We need a housing that lifts a power receptacle off the top of a motor and leads its four wires inside. Datum: the motor's pad, under the receptacle's axis; y toward the shaft's end.

The pad is 58 wide and runs from y −23 to 4.5, with M3 threads at x ±25.5, y 0.25 and −18.75. Its wire window is 30 × 17, centred at y −9. A 2 mm gasket, 38 × 24, centred at y −9.25, surrounds it; the metal faces meet. In front of the pad the motor's top lies 4 lower. A 4 mm pin ends flush there at x 13.5, y 10.5, and must not work out.

The receptacle has a 35 square flange, four M3 screws 27 apart, a 25.4 body 4 deep and solder tails 8 deep. Its seat may be 34 high at most. Coolant spray, IP67, 100 °C. 30,000 a year.

A hollow, thin-walled shape at this volume suits pressure die casting in A380. The top and the wings' spot faces are milled, and the holes drilled and tapped, in one set-up.

The tower is 37.5 square and 21 high, so the wires can bend under the 8 mm tails. A 31.5 bore from above meets the 30 × 17 window from below, and the two die halves form the whole passage without a slide.

The gasket lies in a recess 1.55 deep, which squeezes it by 22% when the faces meet. Wings 4 thick carry the four M3 screws on spot faces.

The tower overhangs the pad in front. An apron there drops 3 below the pad's level, 1 above the motor's top, so the pin can't leave its hole. The receptacle's threads are blind. The two front corners are cored from below up to z 9, which thins them and still leaves about 3 mm under the drilled holes.

The model, in CadQuery:

```python
"""Connector box."""

import math
import cadquery as cq

STOCK = 0.5
CORE_DRAFT = 2
BOX_GASKET_GAP = 1.55
PITCH = {2: 0.4, 2.5: 0.45, 3: 0.5, 4: 0.7, 5: 0.8}
CLEARANCE = {2: 2.4, 2.5: 2.9, 3: 3.4, 4: 4.5, 5: 5.5}
DRILL_POINT, TAP_RUN_OUT = 140, 2  # degrees; pitches of drilled hole under a thread
FLANGE_T = 12
COLLAR_T = 5
FRAME_L = 80
BRACKET_L = 27.5
FRAME_Z = FLANGE_T + COLLAR_T
BRACKET_Z = FRAME_Z + FRAME_L
POWER_Z = 101.5
PAD_W = 58
BOX_W, BOX_H, BOX_SKIRT = 37.5, 21, 3
BOX_BORE, BOX_FLOOR, BOX_CORE_D, BOX_CORE_H = 31.5, 3.3, 5.5, 9
WING_T, LEDGE_H, SPOT_D, SPOT_R, SPOT_DEEP = 4, 11, 8, 3, 0.5
WING_SCREW_X = 25.5
WING_SCREW_PITCH = 19
BOX_M = 3
BOX_THREAD = 7.5
WINDOW_W, WINDOW_L, WINDOW_R, WINDOW_H, BOX_GASKET_W, BOX_GASKET_L = 30, 17, 3, 8, 38, 24
POWER_HOLES = 27


def lean(height, angle):
    return height * math.tan(math.radians(angle))


def pad(width, length, radius):
    return cq.Sketch().rect(width, length).vertices().fillet(radius)


def drilled_depth(m, thread):
    return thread + TAP_RUN_OUT * PITCH[m]


def tapped_hole(m, thread):
    """A blind tapped hole from z = 0 down."""
    core, deep = (m - PITCH[m]) / 2, drilled_depth(m, thread)
    contour = [(0, 0), (m / 2, 0), (m / 2, -thread), (core, -thread), (core, -deep), (0, -deep - lean(core, 90 - DRILL_POINT / 2))]
    return cq.Workplane("XZ").polyline(contour).close().revolve(360, (0, 0), (0, 1))


def square(side):
    return [(sx * side / 2, sy * side / 2) for sx, sy in ((1, 1), (-1, 1), (-1, -1), (1, -1))]


WING_MID_Z = BRACKET_Z + BRACKET_L / 2
WING_HOLES = [(sx * WING_SCREW_X, POWER_Z - WING_MID_Z + sy * WING_SCREW_PITCH / 2) for sx in (1, -1) for sy in (1, -1)]  # about the receptacle
WINDOW_AT = (0, POWER_Z - WING_MID_Z + 0.25)
FOOT_Y = POWER_Z - WING_MID_Z


def box_window():
    return cq.Workplane(origin=(*WINDOW_AT, 0)).placeSketch(pad(WINDOW_W, WINDOW_L, WINDOW_R)).extrude(WINDOW_H, taper=3)


def box_bore():
    top = BOX_H + STOCK
    return cq.Workplane(origin=(0, 0, top)).circle(BOX_BORE / 2).extrude(BOX_FLOOR - top, taper=CORE_DRAFT)


def wing_profile():
    """The wings and ledges seen from the front, drawn through along y."""
    wing, tower = PAD_W / 2, BOX_W / 2
    side = [(wing + 1, 0), (wing + 1, WING_T), (tower + 2.8, WING_T), (tower + 2.2, LEDGE_H - 3), (tower - 1.5, LEDGE_H)]
    body = (
        cq.Workplane("XZ")
        .workplane(offset=-BOX_W)
        .polyline(side + [(-x, z) for x, z in side[::-1]])
        .close()
        .extrude(2 * BOX_W)
    )
    for z, radius in ((WING_T, 1), (LEDGE_H - 3, 1.5), (LEDGE_H, 1)):
        corners = cq.selectors.BoxSelector((-wing, -1, z - 0.01), (wing, 1, z + 0.01))
        body = body.edges("|Y").edges(corners).fillet(radius)
    return body


def box_casting():
    tower, skirt = BOX_W / 2, BOX_W / 2 - (POWER_Z - BRACKET_Z) - 0.3
    casting = (
        cq.Workplane(origin=(0, FOOT_Y, 0))
        .placeSketch(pad(PAD_W, BRACKET_L, 1))
        .extrude(LEDGE_H + 1, taper=1.5)
        .intersect(wing_profile())
    )
    casting = casting.union(cq.Workplane().placeSketch(pad(BOX_W, BOX_W, 2)).extrude(BOX_H, taper=1.5))
    apron = cq.Sketch().rect(BOX_W, skirt).vertices(">Y").fillet(2)  # it hangs over the frame
    casting = casting.union(
        cq.Workplane(origin=(0, tower - skirt / 2, 0)).placeSketch(apron).extrude(-BOX_SKIRT, taper=CORE_DRAFT)
    )
    casting = casting.cut(box_bore())
    for x, y in square(POWER_HOLES)[:2]:  # cored out from below
        casting = casting.cut(
            cq.Workplane(origin=(x, y, -BOX_SKIRT)).circle(BOX_CORE_D / 2).extrude(BOX_SKIRT + BOX_CORE_H, taper=3)
        )
    casting = casting.cut(box_window())
    # the gasket's recess
    return casting.cut(
        cq.Workplane(origin=(0, FOOT_Y, 0))
        .placeSketch(pad(BOX_GASKET_W + 0.4, BOX_GASKET_L + 0.4, 3))
        .extrude(BOX_GASKET_GAP, taper=3)
    )


box = box_casting()
for x, y in square(POWER_HOLES):
    box = box.cut(tapped_hole(BOX_M, BOX_THREAD).translate((x, y, BOX_H)))
for x, y in WING_HOLES:
    box = box.cut(cq.Workplane(origin=(x, y, -1)).circle(CLEARANCE[BOX_M] / 2).extrude(BOX_H))
for x, y in WING_HOLES:  # spot faces, run out to the corner
    spot_at = (x + math.copysign(SPOT_D - SPOT_R, x), y + math.copysign(SPOT_D / 2, y - FOOT_Y), WING_T - SPOT_DEEP)
    box = box.cut(cq.Workplane(origin=spot_at).rect(2 * SPOT_D, 2 * SPOT_D).extrude(1).edges("|Z").fillet(SPOT_R))

result = box
```
